- Job: let an operator watch foam in a vacuum pot through its cover.
- Datum: a steel ledge that the pane rests on, z = 0. The ledge has a 154 mm bore and lies in a recess 177 mm wide. An O-ring in the ledge, 160 mm inside with a 3 mm cord, seals against the pane.
- A 5 mm cover plate with a 165 mm opening has its underside at z = 10. The pane's top should be flush with it, at z = 15.
- Under that plate lies a rubber ring, 176/167 mm, 3.2 mm thick when squeezed, which holds the pane down with about 1.7 kN.
- Load: 2.7 kN of air, 1.3 times full vacuum.
- 10 to 40 °C; resin vapour; washed with soapy water.
- 300 a year.

The pane must be clear and trapped without holes, since a hole would start cracks. I mill it from cast acrylic sheet and anneal it, because machining stress invites crazing.

It is a stepped disc, 15 mm thick. The lower rim is 175 mm across and 6.8 mm high, which leaves 3.2 mm for the rubber ring. The upper part is 163.5 mm across and fills the opening. Its full thickness reaches past the ledge's bore, so the thin rim doesn't carry the span. Bending gives 1.26 x 0.13 x (82/15)² = 4.9 MPa, against about 70 MPa strength.

Acrylic grows about 0.4 mm across this width over 30 °C. The gaps of 1 mm round the rim and 0.75 mm round the upper part take that up. The inner corner of the step has a 1.5 mm radius to spread the stress, and still clears the rubber ring.

The part in OpenSCAD (millimetres):

```openscad
// Window.

$fn = 360;

PLATE = 5;
PANE_D = 163.5;
PANE_T = 15;
CUSHION_FITTED = 3.2;
PANE_RIM_D = 175;
PANE_RIM_T = PANE_T - PLATE - CUSHION_FITTED;
PANE_R = 1.5;

ARC_STEPS = 24;

module pane() {
    rotate_extrude()
        polygon(concat(
            [[0, 0], [PANE_RIM_D / 2, 0], [PANE_RIM_D / 2, PANE_RIM_T]],
            // fillet between the rim and the pane
            [for (i = [0 : ARC_STEPS])
                let (a = 270 - 90 * i / ARC_STEPS)
                [PANE_D / 2 + PANE_R + PANE_R * cos(a),
                 PANE_RIM_T + PANE_R + PANE_R * sin(a)]],
            [[PANE_D / 2, PANE_T], [0, PANE_T]]
        ));
}

pane();
```
